All mains connections of a refrigerator meet in one enclosure on its roof, behind a removable front cover. Please design the enclosure's body; a separate lid will close it from above.

It has to hold:
- on the front, where the user reaches them: a thermostat (body 50 × 34 × 30 mm, 6 mm shaft, two M4 screws 36 mm apart), a snap-in rocker switch for a 30 × 22 mm window, and a snap-in fuse holder of 16 mm
- inside: a terminal block, 106 × 40 mm, whose two screws, 90 mm apart, go on into the 1.5 mm steel roof
- at the rear: an M16 cable gland and an M4 earth stud
- on the right: two 22 mm grommets for the outgoing cables

Room on the roof is 260 mm wide, 200 mm deep and 250 mm high. The supply is 115 V with a 15 A fuse. Expect 40 °C, dust and some vibration from a compressor nearby. One per cabinet, 1,200 a year.

Live parts want an enclosure that does not burn and can be earthed, so the box is galvanised steel. At 1 mm, snap-in switch and fuse holder still latch in the sheet. It is laser cut and folded, which needs no special tool at 1,200 a year.

The body is a tray, 200 × 140 mm and 90 mm high, open at the top for wiring. The walls stop short of the corners, so all four fold freely.

The front wall carries, from left to right, the thermostat, the fuse and the switch, all 50 mm up. The thermostat has a 20 mm hole for its shaft and two of 4.5 mm. The rear wall has a 16.3 mm hole for the gland and a 4 mm hole for the earth stud. Two 22 mm holes on the right take the grommets.

Two 5.3 mm holes in the floor let the terminal block's screws hold block and box to the roof together. A 3.8 mm pilot hole near the top of each side wall takes a lid screw.

CAD program (OpenSCAD, mm):

```openscad
// Control box.

$fn = 96;

BOX_W = 200;
BOX_D = 140;
BOX_H = 90;
BOX_T = 1;
PILOT = 3.8;
CLEAR = 5.3;

depth = 8;

// A rectangle standing on the X axis, with its two lower corners rounded.
module round_bottom(w, h, r) {
    hull() {
        for (x = [-1, 1] * (w / 2 - r))
            translate([x, r]) circle(r);
        translate([-w / 2, r]) square([w, h - r]);
    }
}

// A bent sheet with two flanges, centred on the XZ plane; its inside radius is one thickness.
module folded(w, h, t, length) {
    rotate([90, 0, 0])
        linear_extrude(length, center = true)
            difference() {
                round_bottom(w, h, 2 * t);
                translate([0, t]) round_bottom(w - 2 * t, h, t);
            }
}

// A sheet with four flanges and relieved corners.
module tray(w, h, t, sides) {
    folded(w, sides, t, h - 5 * t);
    rotate([0, 0, 90]) folded(h, sides, t, w - 5 * t);
}

module box_screws() {
    linear_extrude(2 * depth, center = true)
        for (x = [-45, 45])
            translate([x, 20]) circle(d = CLEAR);
}

module lid_screws() {
    rotate([90, 0, 90])
        linear_extrude(2 * BOX_W, center = true)
            translate([-30, BOX_H - 9]) circle(d = PILOT);
}

// dial and its screws, fuse, main switch
module front() {
    translate([0, -BOX_D / 2, 0])
        rotate([90, 0, 0])
            linear_extrude(2 * depth, center = true) {
                translate([-40, 50]) circle(d = 20);
                translate([-40 - 18, 50]) circle(d = 4.5);
                translate([-40 + 18, 50]) circle(d = 4.5);
                translate([15, 50]) circle(d = 16);
                translate([60, 50]) square([22, 30], center = true);
            }
}

// gland, earth
module back() {
    translate([0, BOX_D / 2, 0])
        rotate([90, 0, 0])
            linear_extrude(2 * depth, center = true) {
                translate([50, 45]) circle(d = 16.3);
                translate([0, 45]) circle(d = 4);
            }
}

module outlets() {
    translate([BOX_W / 2, 0, 0])
        rotate([90, 0, 90])
            linear_extrude(2 * depth, center = true)
                for (y = [20, -15])
                    translate([y, 45]) circle(d = 22);
}

module box() {
    difference() {
        tray(BOX_W, BOX_D, BOX_T, BOX_H);
        box_screws();
        lid_screws();
        front();
        back();
        outlets();
    }
}

box();
```
